This is the top of a robot's gas-tight cabinet, 690 mm long and 400.5 wide over its side covers, and also the floor of a control box; one is needed a year, for use under water spray. From the middle of its front edge (x left, y back, mm) it takes the box's M6 screws at x ±143, y 35 to 515 in steps of 120; M6 mounts at x ±85, y 130 and 430; a 44 cable port at (0, 72); a 22.3 switch at (20, 625); a lamp's 13 hole at (150, 615) with M5 at y ±52 from it; M5 at (-50, 607), (-50, 677) and (-112, 515); and M12 × 1.5 fittings at (165, 510), (-165, 210) and (-10, 570). An 80 mm square post passes at (-138, 600) and can push it rearward with 6.8 kN.

Most of this part is hole positions, so it is one flat plate, laser-cut from 5052, which welds well to the cabinet's walls. The small and tapped holes are drilled afterwards.

The thickness is 6.35 mm because the screws of the control box and its mounts thread straight into the plate: that gives an M6 about one diameter of thread and needs no nuts inside a tight cabinet. The post's push of 6.8 kN bears on 80 × 6.35 mm, or 13 MPa.

The post's opening is 80.3 mm square with 10 mm corners, close enough to weld tight all round. The plate is 404 mm wide, so it stands out nearly 2 mm past each side cover as eaves. They shade the covers' top joint from spray that falls from above, but water clings to so short an edge and can creep back to the joint, so it is the covers' gaskets that keep it out.

The part in CadQuery (millimetres):

```python
"""Roof. It is also the floor of the control box.

x points left, y back and z up from the underside. y = 0 lies 10 behind the front edge, so each y here is 10 less than in the brief.
"""

import cadquery as cq

PLATE_6 = 6.35
PORT = 44
GLAND = 12


def corners(x, y, at=(0, 0)):
    return [(at[0] + i * x, at[1] + j * y) for i in (1, -1) for j in (1, -1)]


def pair(x, y=0, at=(0, 0)):
    return [(at[0] + x, at[1] + y), (at[0] - x, at[1] - y)]


HULL_REAR = 680
CABINET_FRONT, CABINET_EAVES = -10, 202
CONTROL_Y = 265
CONTROL_PORT = (0, 62)
CONTROL_BUFFERS = corners(85, 150, (0, 270))
TETHER_POST_AT, TETHER_POST_SIDE, TETHER_POST_WALL = (-138, 590), 80, 5
TOWER_AT = (150, 605)
STOP_AT = (20, 615)
VALVE_GLAND = (-10, 560)
EARTH_AT = (-112, 505)
PIPE_FEET = [(165, 500), (-165, 200)]  # gas intake and spray pipe
FOOT = 14
WATER_VALVE_AT, WATER_VALVE_L = (-50, 632), 56

CABINET_MIDDLE, CABINET_L = (CABINET_FRONT + HULL_REAR) / 2, HULL_REAR - CABINET_FRONT
RIM_SCREWS = [(s * 143, CONTROL_Y + y) for s in (1, -1) for y in range(-240, 241, 120)]
# Where the feet of the water valve are screwed down.
VALVE_SCREWS = pair(0, (WATER_VALVE_L + FOOT) / 2, WATER_VALVE_AT)

post_opening = (
    cq.Workplane("XY")
    .box(TETHER_POST_SIDE + 0.3, TETHER_POST_SIDE + 0.3, PLATE_6, centered=(True, True, False))
    .edges("|Z").fillet(2 * TETHER_POST_WALL)
    .translate((*TETHER_POST_AT, 0))
)

roof = (
    cq.Workplane("XY")
    .box(2 * CABINET_EAVES, CABINET_L, PLATE_6, centered=(True, True, False))
    .edges("|Z").fillet(2)
    .translate((0, CABINET_MIDDLE, 0))
    .cut(post_opening)
)

roof = (
    roof.faces(">Z").workplane(origin=(0, 0, 0))
    .pushPoints(CONTROL_BUFFERS + RIM_SCREWS).hole(6)
    .pushPoints([CONTROL_PORT]).hole(PORT)
    .pushPoints([STOP_AT]).hole(22.3)  # IEC 60947-5-1 panel hole
    .pushPoints([TOWER_AT]).hole(13)
    .pushPoints(pair(0, 52, TOWER_AT) + VALVE_SCREWS + [EARTH_AT]).hole(5)
    .pushPoints(PIPE_FEET + [VALVE_GLAND]).hole(GLAND)
)

result = roof
```
